Behind a robot's mast stands a steel post that bends forward over the top and holds a bush for the mast's upper pivot. The post's end and the bush's plate don't meet; you design the piece that joins them.

Origin: the mast's axis, at the underside of the bush's plate. y runs back, z up.

- Post: round tube, 42.4 mm across, level, centred at x = 0, z = 40. It ends at y = 87 and is straight back to y = 202.
- Plate: 4 mm steel, with an upright leg whose inner face is at x = 25, from y = −43 to 87 and up to z = 42.
- The pivot pin turns at the origin, 25 mm across, and rises to z = 13.
- A 4 mm lamp lead comes out of the post's end and must pass.

The bush may push with 100 N in any level direction. All of it is welded and painted. 30 a year.

A piece of square tube does the whole job: it slips over the round post, and gives the plate's leg a flat side to be welded to.

The post decides the size. 50 x 50 mm with a 3 mm wall is 44 mm inside, so the 42.4 mm post slides in and lies against the upper wall. The outer side then falls at x = 25, right on the leg. Strength is no issue: the tube is welded to the post at its rear end, and 100 N at 187 mm is 18.7 N m, about 2.2 N/mm² in this section. S235 welds to both neighbours.

It is sawn 145 mm long. 100 mm of it overlaps the post, which lines the two up before welding, and it ends 15 mm short of the bend. The other 45 mm stand past the post's end beside the plate's leg, and give the weld its length.

The front end stays open for the lamp's lead. It stops 42 mm from the mast's axis, clear of the pivot pin.

The part in build123d (millimetres):

```python
"""Head box, drawn upright about its own axis.

z = 0 is the front end, at y = 42 from the mast's axis, and z runs back along the post.
In place, the tube's axis lies at x = 0, 39.2 above the underside of the bush's plate.
HEAD_YS counts from the robot's middle, 487 behind the mast's axis.
"""

from build123d import *

WAYS = {"+X": (1, 0, 0), "-X": (-1, 0, 0), "+Y": (0, 1, 0), "-Y": (0, -1, 0), "+Z": (0, 0, 1), "-Z": (0, 0, -1)}


def both(size, middle=0):
    return (middle - size, middle + size)


HEAD_BOX = (50, 3)
HEAD_YS = (-445, -300)


def outline(*corners):
    """A face from its corners; a third number rounds that corner."""
    face = Face(Wire.make_polygon([c[:2] for c in corners]))
    for corner in corners:
        if len(corner) > 2:
            face = face.fillet_2d(corner[2], [face.vertices().sort_by_distance(corner[:2])[0]])
    return face if face.normal_at().Z > 0 else -face


def box(xs, ys, r=0):
    return outline(*[(*p, r) if r else p for p in ((xs[0], ys[0]), (xs[1], ys[0]), (xs[1], ys[1]), (xs[0], ys[1]))])


def pad(face, axis, span, mode=Mode.ADD):
    """Extrudes a flat face along an axis; the face is drawn in the other two coordinates."""
    plane = {"X": Plane.YZ.offset(span[0]), "Y": Plane.XZ.offset(-span[0]), "Z": Plane.XY.offset(span[0])}[axis]
    extrude(plane * face, amount=span[1] - span[0], dir=WAYS["+" + axis], mode=mode)


def box_tube(w, h, wall, length):
    pad(box(both(w / 2), both(h / 2), 2 * wall) - box(both(w / 2 - wall), both(h / 2 - wall), wall), "Z", (0, length))


with BuildPart() as head:
    box_tube(HEAD_BOX[0], HEAD_BOX[0], HEAD_BOX[1], HEAD_YS[1] - HEAD_YS[0])

result = head.part
```
